A drone's 16 mm arm swings sideways into a holder and must stay there in flight, without play, until someone pulls it out by hand. That holder is your part.

It sits between two sheets, 22 mm apart inside, with the tube midway. Behind the tube's axis, 14.5 and 20 mm back, each sheet has a 2.7 mm hole for an M2.5 x 6 screw. Rotor thrust pushes the tube toward one sheet with 72 N, square to the way it swings. It should let go at somewhere between 40 and 130 N, pulled at the holder. The closed side also stops the swing. It will be snapped thousands of times, outdoors, from -10 to 50 °C. We need 20,000 a year.

A one-piece snap ring does the locking, stopping and carrying. PA6-GF30 is springy enough and suits moulding at this number; four brass inserts take the screws.

The ring opens forward. Its throat is 15.3 mm, so each jaw moves 0.35 mm as the tube passes. The jaws' backs taper 0.45 mm clear of the sheets to allow that, and under overload they rest on the sheet. Behind the throat the lips stand 0.15 mm into the tube's place and wedge it against the back, which takes up the play.

A 12 mm notch separates the two legs that hold the inserts and leaves about 2.5 mm of wall behind the tube. The whole ring can then flex, which spreads the strain. Each leg is 5 mm high, the length of an insert. The clip is 9 mm wide along the tube.

I estimate release at 55 to 110 N. First mouldings need a snap test, cold, hot and after many cycles.

CAD program (FreeCAD, mm):

```python
"""Tube clip."""

import math
import FreeCAD as App
import Part
from FreeCAD import Vector

INSERT_D = 3.8
INSERT_WAIST = 3.2
INSERT_L = 5
TUBE_D = 16
GAP = 22
DRAFT = 1
CLIP_BACK, CLIP_TIP, CLIP_W, CLIP_BACK_W, CLIP_WAIST_AT = 23.5, 7.5, 9, 8, 16.5
CLIP_INSERTS = (14.5, 20)  # behind the tube's axis
CLIP_BORE, CLIP_THROAT, CLIP_MOUTH, CLIP_THROAT_END = 15.96, 15.3, 16.2, 2.6
CLIP_PRELOAD, CLIP_LIP_FLANK = 0.15, 25  # each lip is drawn as moulded, this far into the tube, which it wedges against the back of the ring; the flank's angle
CLIP_LUG_AT, CLIP_TIP_T, CLIP_TAPER_AT = 12, 1.3, 0.5
CLIP_JAW_GAP = 0.45  # room for a jaw to open; an overload presses its back against the plate
CLIP_NOTCH_AT, CLIP_NOTCH_H, CLIP_NOTCH_CORNER = 10.5, GAP - 2 * INSERT_L, 2  # leaves the ring an even wall, which gives with the jaws
CLIP_CORE_AT, CLIP_CORE_UP, CLIP_CORE_D = 8.6, 7.5, 2.5  # a hole cores out each shoulder
LIP_AT = math.sqrt((TUBE_D / 2 - CLIP_PRELOAD) ** 2 - (CLIP_THROAT / 2) ** 2)
BOTH = (1, -1)
FACES = [App.Placement(Vector(), App.Rotation(Vector(1, 0, 0), turn)) for turn in (0, 180)]  # the two sides of a pair of plates
CLIP_INSERT_PLACES = [face * App.Placement(Vector(-back, 0, GAP / 2), App.Rotation()) for face in FACES for back in CLIP_INSERTS]


def clip_plan(z):
    """The clip's outline seen from above, drawn in by the draft at height z."""
    inset = abs(z) * math.tan(math.radians(DRAFT))
    corner = 1.5 - inset
    mid = corner * math.sqrt(0.5)
    back_x, back_y = -CLIP_BACK + 1.5, CLIP_BACK_W / 2 - 1.5
    tip_x, tip_y = CLIP_TIP - 1.5, CLIP_W / 2 - 1.5

    # the hollow corner at the rear insert opens into a cone; a hair of a radius starts it
    hair = 0.001
    angle = math.atan2((CLIP_W - CLIP_BACK_W) / 2, CLIP_INSERTS[1] - CLIP_WAIST_AT)
    lean = math.tan(angle / 2)
    hollow_x, hollow_y = -CLIP_INSERTS[1] - hair * lean, CLIP_BACK_W / 2 + hair
    hollow = [(hollow_x + (hair + inset) * math.sin(a), hollow_y - (hair + inset) * math.cos(a)) for a in (0, angle / 2, angle)]

    back = [(back_x - corner, back_y), (back_x - mid, back_y + mid), (back_x, back_y + corner)]
    waist = (-CLIP_WAIST_AT + inset * lean, CLIP_W / 2 - inset)
    tip = [(tip_x, tip_y + corner), (tip_x + mid, tip_y + mid), (tip_x + corner, tip_y)]

    # two points make a line, three an arc
    side = [back, [back[2], hollow[0]], hollow, [hollow[2], waist], [waist, tip[0]], tip]
    other = [[(x, -y) for x, y in reversed(stroke)] for stroke in reversed(side)]
    strokes = side + [[tip[2], other[0][0]]] + other + [[other[-1][-1], back[0]]]
    edges = []
    for stroke in strokes:
        points = [Vector(x, y, z) for x, y in stroke]
        curve = Part.Arc(*points) if len(points) == 3 else Part.LineSegment(*points)
        edges.append(curve.toShape())
    return Part.Wire(edges)


def drafted(height):
    """The clip's outline, drawn in by the draft to both sides of the parting at z = 0."""
    return Part.makeLoft([clip_plan(z) for z in (-height / 2, 0, height / 2)], True, True)


def insert_body(length):
    """The outside of an insert, down from z = 0; its knurl is left off."""
    band, waist, land = INSERT_D / 2, INSERT_WAIST / 2, length / 3
    points = [(0, 0), (0, -length), (band, -length), (band, land - length), (waist, land - length), (waist, -land), (band, -land), (band, 0), (0, 0)]
    profile = Part.Face(Part.makePolygon([Vector(x, 0, z) for x, z in points]))
    return profile.revolve(Vector(0, 0, 0), Vector(0, 0, 1), 360)


def across(wire):
    """A profile drawn at y = -CLIP_W, extruded across the clip."""
    return Part.Face(wire).extrude(Vector(0, 2 * CLIP_W, 0))


def clip_mouth():
    """Bore, lips, throat and lead-in of the clip, along the tube."""
    bore = CLIP_BORE / 2
    flank = math.radians(CLIP_LIP_FLANK)
    # length of the lip's flank, from its tip back to the bore
    along = CLIP_THROAT / 2 * math.sin(flank) - LIP_AT * math.cos(flank)
    run = math.sqrt(along ** 2 + bore ** 2 - LIP_AT ** 2 - (CLIP_THROAT / 2) ** 2) - along
    lip = [
        (LIP_AT - run * math.cos(flank), CLIP_THROAT / 2 + run * math.sin(flank)),
        (LIP_AT, CLIP_THROAT / 2),
        (CLIP_THROAT_END, CLIP_THROAT / 2),
        (CLIP_TIP, CLIP_MOUTH / 2),
        (CLIP_TIP + 1, CLIP_MOUTH / 2),
    ]
    points = [Vector(x, -CLIP_W, -z) for x, z in lip] + [Vector(x, -CLIP_W, z) for x, z in reversed(lip)]
    ring = Part.Arc(points[-1], Vector(-bore, -CLIP_W, 0), points[0]).toShape()
    return across(Part.Wire(Part.makePolygon(points).Edges + [ring]))


def clip_notch():
    """The gap between the clip's legs, and the holes in its shoulders."""
    gap = Part.makeBox(CLIP_BACK, 2 * CLIP_W, CLIP_NOTCH_H, Vector(-CLIP_NOTCH_AT - CLIP_BACK, -CLIP_W, -CLIP_NOTCH_H / 2))
    gap = gap.makeFillet(CLIP_NOTCH_CORNER, [e for e in gap.Edges if e.BoundBox.YLength > CLIP_W])
    cores = [Part.makeCylinder(CLIP_CORE_D / 2, 2 * CLIP_W, Vector(-CLIP_CORE_AT, -CLIP_W, side * CLIP_CORE_UP), Vector(0, 1, 0)) for side in BOTH]
    return [gap] + cores


upper = [(-CLIP_BACK - 1, GAP / 2), (-CLIP_LUG_AT, GAP / 2), (CLIP_TAPER_AT, GAP / 2 - CLIP_JAW_GAP), (CLIP_TIP, CLIP_MOUTH / 2 + CLIP_TIP_T)]
outline = [Vector(x, -CLIP_W, -z) for x, z in upper] + [Vector(x, -CLIP_W, z) for x, z in reversed(upper)]
clip = across(Part.makePolygon(outline + outline[:1]))
clip = clip.cut(clip_mouth())
for tool in clip_notch():
    clip = clip.cut(tool)
clip = clip.common(drafted(GAP + 1))
for place in CLIP_INSERT_PLACES:
    clip = clip.cut(insert_body(INSERT_L).transformed(place.toMatrix()))

result = clip
Part.show(result)
```
